This is the upright of a two-post gantry loader.

- It stands on a base plate whose top is 85.5 mm above the floor, and carries a cap plate whose underside is at 1,712.5 mm.
- Stiffening plates 12.7 mm thick are welded to its front and back, centred 67 mm either side of the middle. They need flat wall under their full thickness.
- On one of the two uprights a junction box goes on the outer side, centred 1,540 mm above the floor, with two M4 screws 116 mm apart, one above the other. Two M6 earth points sit above it, at 1,625 mm and 40 mm either side of the middle.
- Braking pushes the top sideways with 1,300 N. It may move 0.5 mm at most.
- Yearly need: 120. Low cost matters.

The two plates fix the length at 1,627 mm. Sway fixes the section. Taken as a cantilever, a 180 mm square tube with 8 mm wall moves 1,300 x 1,627³/(3 x 205,000 x 26 million) = 0.35 mm. The stress is only about 7 MPa, so nothing is gained from a better steel than S235.

The corner radius is 16 mm, which leaves the face flat out to 74 mm from its middle. The stiffening plates reach 67 + 6.35 = 73.4 mm, so they land on flat wall. Cold-formed stock with this wall may have corners of up to 24 mm, which leave the face flat only to 66 mm. The order must therefore limit the outer corner radius to 16 mm; hot-finished tube usually has tighter corners than that.

Stock tube only needs sawing square and tapping. The 8 mm wall takes the M4 and M6 threads directly, without nuts that nobody could reach inside. Both uprights get the same holes, though only one carries the box, so there is one part to stock. It is painted after welding. On the upright that carries the box, the threads and the wall round the two earth points are masked first, because an earth lug needs bare metal under it.

The model, in CadQuery:

```python
"""Column tube. Its foot is at z = 0, which is BASE_TOP above the floor; BASE_BOX_Z and EARTH_Z are heights above the floor."""

import cadquery as cq

COLUMN_W, COLUMN_L = 180, 1627
TUBE_WALL, TUBE_R = 8, 16
BASE_TOP = 85.5
BOX_SCREWS = [(-58, 0), (58, 0)]
BASE_BOX_Z = 1540
EARTH_YS = (-40, 40)
EARTH_Z = 1625
COLUMN_THREADS = {4: [(y, BASE_BOX_Z - BASE_TOP + x) for x, y in BOX_SCREWS], 6: [(y, EARTH_Z - BASE_TOP) for y in EARTH_YS]}


tube = (
    cq.Workplane("XY")
    .rect(COLUMN_W, COLUMN_W)
    .extrude(COLUMN_L)
    .edges("|Z")
    .fillet(TUBE_R)
    .faces("<Z or >Z")
    .shell(-TUBE_WALL)
)
for size, points in COLUMN_THREADS.items():
    tube = tube.cut(
        cq.Workplane("YZ", origin=(-COLUMN_W / 2, 0, 0))
        .pushPoints(points)
        .circle(size / 2)
        .extrude(TUBE_WALL)
    )

result = tube
```
